- Upper case of a small steering servo: closes the gear room, carries the shaft's upper bearing, mounts the servo.
- Datum: middle of the lower joint face; x toward the lead, z up, mm.
- Middle case: 40.6 x 20; locating step 38.66 x 17.76 x 2.3 high, corners cut off. M2 screws at (±17.3, ±7.9) reach z 4.2.
- x 11.3: wheel Ø15.7 to z 8.4; bearing Ø10 x 2.5 from z 10.5, needing 0.1 end float; shaft Ø6; 0.6 O-ring in a Ø5.1 groove at z 13.8. A Ø1.5 stop pin at radius 5.8 reaches z 10; stop it at ±100° from +x, where it stands at mid travel.
- x 1.3: wheel Ø13.3 to z 10.3; bush Ø3.5 x 2 from z 10.5.
- x -6.8: pinion Ø4.1 with shim to z 10.55; pin Ø1.49 to z 12.5.
- Mounting plate at z 4.5: screws 48.5 x 10, rubber mounts for 4.5 holes.
- Horn turns above z 16.9.
- Bearing load 220 N. IP42.
- 1,500 a year, little tooling money.

At this volume, with little for tooling, I mill it from 6061-T6. The first set-up cuts the inside and every seat, so bearing, bush and pin stay in line; the second cuts the top.

The ceiling follows the gears: z 8.7 over the large wheel, with 14 mm and 5 mm pockets up to z 10.6 for the other two. Side walls are 1.1 mm.

The bearing seat ends at z 13.1, which leaves the 0.1 mm of float. Above it a 6.1 mm hole leaves 0.5 mm for the 0.6 mm O-ring, a 17% squeeze. Only a small turret rises to z 14.2; the flat round it stops at 13.5.

A 1.7 mm wide arc track in the ceiling catches the stop pin at ±100°. The ears are 2.5 mm thick with their underside at z 4.5, and each 4.5 mm hole opens to the tip through a 3.3 mm slot. The M2 threads hold 4.2 mm of screw.

The model, in FreeCAD:

```python
"""Top case. Here z 0 is the underside of the whole servo, 11.5 mm below the lower joint face."""

import math
import FreeCAD as App
import Part
from FreeCAD import Vector


def centres(pinion, wheel):
    return pinion[0] * (pinion[1] + wheel[1]) / 2


LENGTH, WIDTH, HEIGHT = 40.6, 20, 25
END_R, CORNER_R = 36, 1.5
HIGH_SEAM = 11.5
SHOULDER_Z = 22
EAR_Z, EAR_T, EAR_SPAN, EAR_R = 16, 2.5, 53, 2
MOUNT_X, MOUNT_Y, MOUNT_D, MOUNT_SLOT = 48.5, 10, 4.5, 3.3  # standard-size servo mount, for rubber grommets
FLAT_FRONT, FLAT_REAR, FLAT_R, FLAT_CHAMFER = -11.6, 12.8, 1.2, 0.7
BULGE_X, BULGE_R, BULGE_BLEND = -8.4, 6.5, 3
COLLAR_R, COLLAR_BLEND = 7, 2.2
TURRET_D, TURRET_Z = 11.8, 25.7
EDGE, FOOT_R = 0.2, 0.5
SCREW_X = 34.6
SCREW_Y = 15.8
SCREW_D = 2
SCREW_DEPTH = 5
OUTPUT_X = 11.3
SECOND_PINION, THIRD_WHEEL = (0.3, 11), (0.3, 43)  # module, count
THIRD_PINION, OUTPUT_WHEEL = (0.4, 12), (0.4, 38)
CENTRE_X = OUTPUT_X - centres(THIRD_PINION, OUTPUT_WHEEL)
END_X = CENTRE_X - centres(SECOND_PINION, THIRD_WHEEL)
NICK = 0.1
LEAD_IN = 0.3
LEAD_ANGLE = 30
FUNNEL = LEAD_IN * math.tan(math.radians(LEAD_ANGLE))
ROOM_X, ROOM_Y, ROOM_CORNER, ROOM_R = 19.35, 8.9, 5.55, 3.4
CEILING_Z = 20.2
ROOF_Z = 22.1
WHEEL_ROOM_D, PINION_ROOM_D = 14, 5
BEARING_RELIEF_D, BEARING_RELIEF = 9, 0.1
SHAFT_HOLE = 6.1
STOP_RADIUS, STOP_ANGLE, STOP_SLOT, STOP_SLOT_Z = 5.8, 99, 1.7, 21.7
END_PIN_D = 1.5
END_PIN_TOP = 24.2
LID_BUSH_D = 3.5
LID_BUSH_L = 2
BUSH_PROUD = 0.1
LID_BUSH_Z = ROOF_Z - BUSH_PROUD
BEARING_D = 10
BEARING_W = 2.5
UPPER_Z = 22
END_FLOAT = 0.1
SEAT_Z = UPPER_Z + BEARING_W + END_FLOAT


def up(height):
    return Vector(0, 0, height)


def rim(part, z):
    """Edges around the top of a part, which is at that height."""
    return [edge for edge in part.Edges if abs(edge.CenterOfMass.z - z) < 1e-6]


def mouth(part, z):
    """Edges of the openings in the flat face at that height."""
    return [edge for face in part.Faces if abs(face.CenterOfMass.z - z) < 1e-6
            for wire in face.Wires if not wire.isSame(face.OuterWire) for edge in wire.Edges]


def funnel(d, x, z):
    """The lead-in of a bore that runs up from here."""
    return Part.makeCone(d / 2 + FUNNEL, d / 2, LEAD_IN, Vector(x, 0, z))


def outline(arcs, z):
    """A face bounded by arcs (x, y, radius, start, end), with straight lines across the gaps."""
    points = [[Vector(x + r * math.cos(a), y + r * math.sin(a), z) for a in (start, (start + end) / 2, end)]
              for x, y, r, start, end in arcs]
    edges = []
    for arc, following in zip(points, points[1:] + points[:1]):
        edges.append(Part.Arc(*arc).toShape())
        if arc[2].distanceToPoint(following[0]) > 1e-6:
            edges.append(Part.makeLine(arc[2], following[0]))
    return Part.Face(Part.Wire(edges))


def case_plan(z):
    centre = LENGTH / 2 - END_R
    y = WIDTH / 2 - CORNER_R
    a = math.asin(y / (END_R - CORNER_R))
    x = centre + (END_R - CORNER_R) * math.cos(a)
    return outline([
        (centre, 0, END_R, -a, a),
        (x, y, CORNER_R, a, math.pi / 2),
        (-x, y, CORNER_R, math.pi / 2, math.pi - a),
        (-centre, 0, END_R, math.pi - a, math.pi + a),
        (-x, -y, CORNER_R, math.pi + a, 3 * math.pi / 2),
        (x, -y, CORNER_R, -math.pi / 2, -a),
    ], z)


def flat_plan(z):
    """The raised flat over the gears."""
    front, rear, side = FLAT_FRONT + FLAT_R, FLAT_REAR - FLAT_R, WIDTH / 2 - FLAT_R
    bulge_x, collar_x = FLAT_FRONT - BULGE_BLEND, FLAT_REAR + COLLAR_BLEND
    a = math.acos((BULGE_X - bulge_x) / (BULGE_R + BULGE_BLEND))
    b = math.acos((collar_x - OUTPUT_X) / (COLLAR_R + COLLAR_BLEND))
    bulge_y = (BULGE_R + BULGE_BLEND) * math.sin(a)
    collar_y = (COLLAR_R + COLLAR_BLEND) * math.sin(b)
    return outline([
        (OUTPUT_X, 0, COLLAR_R, -b, b),
        (collar_x, collar_y, COLLAR_BLEND, math.pi + b, math.pi),
        (rear, side, FLAT_R, 0, math.pi / 2),
        (front, side, FLAT_R, math.pi / 2, math.pi),
        (bulge_x, bulge_y, BULGE_BLEND, 0, -a),
        (BULGE_X, 0, BULGE_R, math.pi - a, math.pi + a),
        (bulge_x, -bulge_y, BULGE_BLEND, a, 0),
        (front, -side, FLAT_R, math.pi, 3 * math.pi / 2),
        (rear, -side, FLAT_R, -math.pi / 2, 0),
        (collar_x, -collar_y, COLLAR_BLEND, math.pi, math.pi - b),
    ], z)


def room_corners():
    """The octagon between the four case screws: the outline of the gear room."""
    x, y, cut = ROOM_X, ROOM_Y, ROOM_CORNER
    rear = [(x - cut, -y), (x, cut - y), (x, y - cut), (x - cut, y)]
    return rear + [(-a, -b) for a, b in rear]


def foot(plan, z):
    """The blend at the foot of a step; it runs out in the case's sides."""
    flange = plan.makeOffset2D(FOOT_R + NICK).extrude(up(-EDGE))
    blend = flange.fuse(plan.extrude(up(2 * FOOT_R))).removeSplitter()
    blend = blend.makeFillet(FOOT_R, mouth(blend, z))
    return blend.common(Part.makeBox(EAR_SPAN, WIDTH, HEIGHT, Vector(-EAR_SPAN / 2, -WIDTH / 2, 0)))


ears = Part.makeBox(EAR_SPAN, WIDTH, EAR_T, Vector(-EAR_SPAN / 2, -WIDTH / 2, EAR_Z))
ears = ears.makeFillet(EAR_R, [edge for edge in ears.Edges if edge.BoundBox.ZLength > 1])
for y in (-MOUNT_Y / 2, MOUNT_Y / 2):
    hole = Part.makeCylinder(MOUNT_D / 2, EAR_T, Vector(MOUNT_X / 2, y, EAR_Z))
    slot = Part.makeBox(EAR_SPAN - MOUNT_X, MOUNT_SLOT, EAR_T, Vector(MOUNT_X / 2, y - MOUNT_SLOT / 2, EAR_Z))
    hole = hole.fuse(slot).removeSplitter()
    for angle in (0, 180):
        ears = ears.cut(hole.rotated(Vector(0, 0, 0), Vector(0, 0, 1), angle))
ears = ears.makeChamfer(EDGE, rim(ears, EAR_Z + EAR_T))

flat = flat_plan(EAR_Z + EAR_T).extrude(up(HEIGHT - EAR_Z - EAR_T))
flat = flat.makeChamfer(EDGE, rim(flat, HEIGHT))
for y in (WIDTH / 2, -WIDTH / 2):
    diamond = Part.makePolygon([
        Vector(-LENGTH, y + FLAT_CHAMFER, HEIGHT),
        Vector(-LENGTH, y, HEIGHT + FLAT_CHAMFER),
        Vector(-LENGTH, y - FLAT_CHAMFER, HEIGHT),
        Vector(-LENGTH, y, HEIGHT - FLAT_CHAMFER),
        Vector(-LENGTH, y + FLAT_CHAMFER, HEIGHT),
    ])
    flat = flat.cut(Part.Face(diamond).extrude(Vector(2 * LENGTH, 0, 0)))

case = case_plan(HIGH_SEAM).extrude(up(SHOULDER_Z - HIGH_SEAM))
case = case.makeChamfer(EDGE, rim(case, SHOULDER_Z))
turret = Part.makeCylinder(TURRET_D / 2, TURRET_Z - HEIGHT, Vector(OUTPUT_X, 0, HEIGHT))
for part in (
    ears,
    flat,
    foot(case_plan(EAR_Z + EAR_T), EAR_Z + EAR_T),
    foot(flat_plan(SHOULDER_Z), SHOULDER_Z),
    turret,
):
    case = case.fuse(part).removeSplitter()
case = case.makeChamfer(EDGE, rim(case, TURRET_Z))

# Gear room, whose mouth takes the middle case's spigot
corners = [Vector(x, y, HIGH_SEAM) for x, y in room_corners()]
room = Part.Face(Part.makePolygon(corners + corners[:1])).extrude(up(CEILING_Z - HIGH_SEAM))
room = room.makeFillet(ROOM_R, [edge for edge in room.Edges if edge.BoundBox.ZLength > 1])
case = case.cut(room)
case = case.makeChamfer(EDGE, mouth(case, HIGH_SEAM))
cuts = [Part.makeCylinder(d / 2, ROOF_Z - CEILING_Z, Vector(x, 0, CEILING_Z))
        for x, d in ((CENTRE_X, WHEEL_ROOM_D), (END_X, PINION_ROOM_D))]

# The stop pin's track
stop = math.radians(STOP_ANGLE)
stop_x, stop_y = OUTPUT_X + STOP_RADIUS * math.cos(stop), STOP_RADIUS * math.sin(stop)
track = outline([
    (OUTPUT_X, 0, STOP_RADIUS + STOP_SLOT / 2, -stop, stop),
    (stop_x, stop_y, STOP_SLOT / 2, stop, stop + math.pi),
    (OUTPUT_X, 0, STOP_RADIUS - STOP_SLOT / 2, stop, -stop),
    (stop_x, -stop_y, STOP_SLOT / 2, math.pi - stop, 2 * math.pi - stop),
], CEILING_Z)
cuts.append(track.extrude(up(STOP_SLOT_Z - CEILING_Z)))

# Seats of bearing, O-ring, bush and end pin, each with its lead-in; tapped corners
for d, top in (
    (BEARING_D + 2 * FUNNEL, ROOF_Z),
    (BEARING_D, SEAT_Z),
    (BEARING_RELIEF_D, SEAT_Z + BEARING_RELIEF),
    (SHAFT_HOLE, TURRET_Z),
):
    cuts.append(Part.makeCylinder(d / 2, top - CEILING_Z, Vector(OUTPUT_X, 0, CEILING_Z)))
cuts.append(funnel(BEARING_D, OUTPUT_X, ROOF_Z))
cuts.append(funnel(SHAFT_HOLE, OUTPUT_X, SEAT_Z + BEARING_RELIEF))
for x, d, top in ((CENTRE_X, LID_BUSH_D, LID_BUSH_Z + LID_BUSH_L), (END_X, END_PIN_D, END_PIN_TOP)):
    cuts.append(Part.makeCylinder(d / 2, top - ROOF_Z, Vector(x, 0, ROOF_Z)))
    cuts.append(funnel(d, x, ROOF_Z))
for x in (-SCREW_X / 2, SCREW_X / 2):
    for y in (-SCREW_Y / 2, SCREW_Y / 2):
        cuts.append(Part.makeCylinder(SCREW_D / 2, SCREW_DEPTH, Vector(x, y, HIGH_SEAM)))
for tool in cuts:
    case = case.cut(tool)

result = case.removeSplitter()
Part.show(result)
```
